Four 6 mm thick arms of a quadcopter are clamped from above by this sheet, which is also the floor of the electronics bay. Measured from the craft's centre (x sideways, y aft, mm), M3 screws from below must find threads here at (±39, -90.5), (±33, -4.5), (±15.25, -67.5) and (±15.25, -37), and pass through to posts at (±10, -97.5) and (±10, -12.5) and to the camera cage at (±14.25, -120). Tapping screws of 2.2 mm pass at (±14, -111.2) and (±5, -108), a buzzer sounds downward at (0, -113.5), and a status light shines down at (0, -52.25). The arms are 14 mm wide, point 10.8 degrees forward of sideways in front and 46.2 degrees aft behind, and lift with 17 N at 144 and 169 mm beyond the first two screw pairs. Live solder joints hang about 1 mm above the sheet. We need 3,000 a year at low cost.

Live joints 1 mm above the surface call for a sheet that insulates, and the price rules out anything dear. Phenolic laminate, 3 mm thick and routed, does both.

Threads cut straight into laminate would strip after a few arm changes. The eight threaded places are therefore 4.2 mm holes for knurled steel press nuts, 4.28 mm over the knurl. The nuts go in from above, so a tightened screw pulls the nut's flange onto the sheet. The outline widens beside the four inner nuts, which leaves more than 3 mm of laminate outside each hole.

An arm that lifts bears on this sheet near its outer screw, so 14 mm wide ears follow each arm and taper to a tip some 9 mm past that screw. The nose runs forward to y = -125.5 to carry the camera cage. A 13 x 18 mm opening passes the status light, and a 3.2 mm hole the buzzer's sound. There is also a 12 mm round opening behind the light's.

The part in CadQuery (millimetres):

```python
"""Middle plate."""

import math
import cadquery as cq

PLATE_T = 3
FRONT_MOTOR, REAR_MOTOR = (180, -117.5), (150, 117.5)
FRONT_EAR, REAR_EAR = (39, -90.5), (33, -4.5)
FRONT_POST = (10, -97.5)
REAR_POST = (10, -12.5)
STACK_Y, STACK_PITCH = -52.25, 30.5  # the 30.5 x 30.5 flight stack pattern
STACK_FRONT, STACK_REAR = (STACK_PITCH / 2, STACK_Y - STACK_PITCH / 2), (STACK_PITCH / 2, STACK_Y + STACK_PITCH / 2)
CHEEK_FOOT = (14.25, -120)
PANEL_FOOT = (14, -111.2)
BUZZER_Y, BUZZER_SCREW = -113.5, (5, -108)
M3_HOLE = 3.2
TAPPER_HOLE = 2.4
PRESS_NUT_D = 4.2
ROUTED_R = 1.1  # corners of the routed plates
ARM_W = 14
ROOT_BORE = 12
ROOT_BORE_Y = -24
FRONT_ANGLE = math.degrees(math.atan2(FRONT_MOTOR[1] - FRONT_EAR[1], FRONT_MOTOR[0] - FRONT_EAR[0]))
REAR_ANGLE = math.degrees(math.atan2(REAR_MOTOR[1] - REAR_EAR[1], REAR_MOTOR[0] - REAR_EAR[0]))


def step(start, angle, along, across=0):
    """The point that lies so far along and across a line from start at this angle."""
    c, s = math.cos(math.radians(angle)), math.sin(math.radians(angle))
    return (start[0] + along * c - across * s, start[1] + along * s + across * c)


WAIST_X, ROOT_END_Y = 19, -7
FRONT_IN = [step(FRONT_EAR, FRONT_ANGLE, -16, -ARM_W / 2), step(FRONT_EAR, FRONT_ANGLE, 3, -ARM_W / 2)]
FRONT_TIP = [step(FRONT_EAR, FRONT_ANGLE, 9.5, -1.5), step(FRONT_EAR, FRONT_ANGLE, 9.5, 1.5), step(FRONT_EAR, FRONT_ANGLE, 3, ARM_W / 2)]
FRONT_OUT = [step(FRONT_EAR, FRONT_ANGLE, -12.5, ARM_W / 2), (WAIST_X, -63)]
REAR_IN = [(WAIST_X, -43), (26, -28.5), step(REAR_EAR, REAR_ANGLE, -17, -ARM_W / 2)]
REAR_TIP = [step(REAR_EAR, REAR_ANGLE, 2.5, -ARM_W / 2), step(REAR_EAR, REAR_ANGLE, 9.5, -0.5), step(REAR_EAR, REAR_ANGLE, 3, ARM_W / 2)]
REAR_OUT = [step(REAR_EAR, REAR_ANGLE, -10.5, ARM_W / 2)]
EARS = FRONT_IN + FRONT_TIP + FRONT_OUT + REAR_IN + REAR_TIP + REAR_OUT
MIDDLE_EDGE = [(6.5, -122), (10.5, -125.5), (15.5, -125.5), (17.5, -123), (17.5, -99)] + EARS + [(8, ROOT_END_Y), (5, ROOT_END_Y + 2)]


def both(*points):
    """Each point of the left side, and its twin on the right."""
    return [(side * x, y) for x, y in points for side in (1, -1)]


def whole(half):
    """A symmetric outline from its left half."""
    return half + [(-x, y) for x, y in reversed(half)]


plate = cq.Workplane("XY").polyline(whole(MIDDLE_EDGE)).close().extrude(PLATE_T).edges("|Z").fillet(ROUTED_R)

# openings under the stack
opening = cq.Workplane("XY").center(0, STACK_Y).rect(13, 18).extrude(PLATE_T).edges("|Z").fillet(4)
bore = cq.Workplane("XY").center(0, ROOT_BORE_Y - 4).circle(ROOT_BORE / 2).extrude(PLATE_T)
plate = plate.cut(opening).cut(bore)

plate = (
    plate.faces(">Z")
    .workplane(origin=(0, 0, 0))
    .pushPoints(both(FRONT_EAR, REAR_EAR, STACK_FRONT, STACK_REAR))
    .hole(PRESS_NUT_D)
    .pushPoints(both(FRONT_POST, REAR_POST, CHEEK_FOOT) + [(0, BUZZER_Y)])
    .hole(M3_HOLE)
    .pushPoints(both(PANEL_FOOT, BUZZER_SCREW))
    .hole(TAPPER_HOLE)
)

result = plate
```
